- Guides the outer rotor of a drone's propeller motor and keeps it from lifting off. Magnets and propeller are both fixed to the rotor's bell.
- Datum: underside of the motor's base, which sits on a flat deck; z up.
- Two 6901 ball bearings (12 mm bore, 6 mm wide) at z = 4 to 10 and 21 to 27. The lower one is held against upward pull.
- Bell: hub from z = 27 to 39, bored to 11.985 mm; its top edge has a 0.5 mm chamfer.
- Above the hub the roots of the two folding propeller blades leave a space 15.4 mm across, round the axis, when the blades are folded to their stops.
- Below the lower bearing a space 24 mm across is free down to the deck at z = 0.
- Thrust: 150 N upward. Speed: up to 3,600 rpm.
- Outdoors, in chemical mist; the motor is vented.
- 16,000 a year.

Torque goes straight from magnets to propeller through the bell, so this shaft only guides and holds down. What matters is its fit and its surface.

It is turned from 420 stainless steel, hardened, and ground to 12.005 mm. One diameter then gives a light press in both bearings and 0.02 mm of interference in the bell's hub over 11.5 mm.

Thrust shouldn't rely on that press fit. A head, 15 mm across and 2.5 mm thick, sits on top of the hub, so the bell can't climb off. At the bottom a circlip in an 11.5 mm groove bears under the lower bearing. The groove's shoulder has 9 mm², which 150 N loads with 16 MPa.

Below the groove 2.1 mm of shaft remains to back the ring. The end stops at z = 0.8, clear of the deck, and is chamfered to enter the bearings.

The part in OpenSCAD (millimetres):

```openscad
// Motor shaft.

$fn = 96;

BEARING_BORE = 12;
BEARING_Z = [4, 21];
SHAFT_HEAD = 15;
SHAFT_END = 0.8;
SHAFT_SEAT = 39;
SHAFT_D = BEARING_BORE + 0.005;  // the middle of ISO 286 k5
GROOVE_D = 11.5;  // DIN 471
GROOVE_WIDE = 1.1;

r = SHAFT_D / 2;
groove = BEARING_Z[0];
head = SHAFT_HEAD / 2;

// Radius and height of a round piece, to revolve about z.
rotate_extrude()
    polygon([
        [0, SHAFT_END],
        [r - 0.5, SHAFT_END],
        [r, SHAFT_END + 0.5],
        [r, groove - GROOVE_WIDE],
        [GROOVE_D / 2, groove - GROOVE_WIDE],
        [GROOVE_D / 2, groove],
        [r, groove],
        [r, SHAFT_SEAT],
        [head, SHAFT_SEAT],
        [head, SHAFT_SEAT + 2.5],
        [0, SHAFT_SEAT + 2.5]
    ]);
```
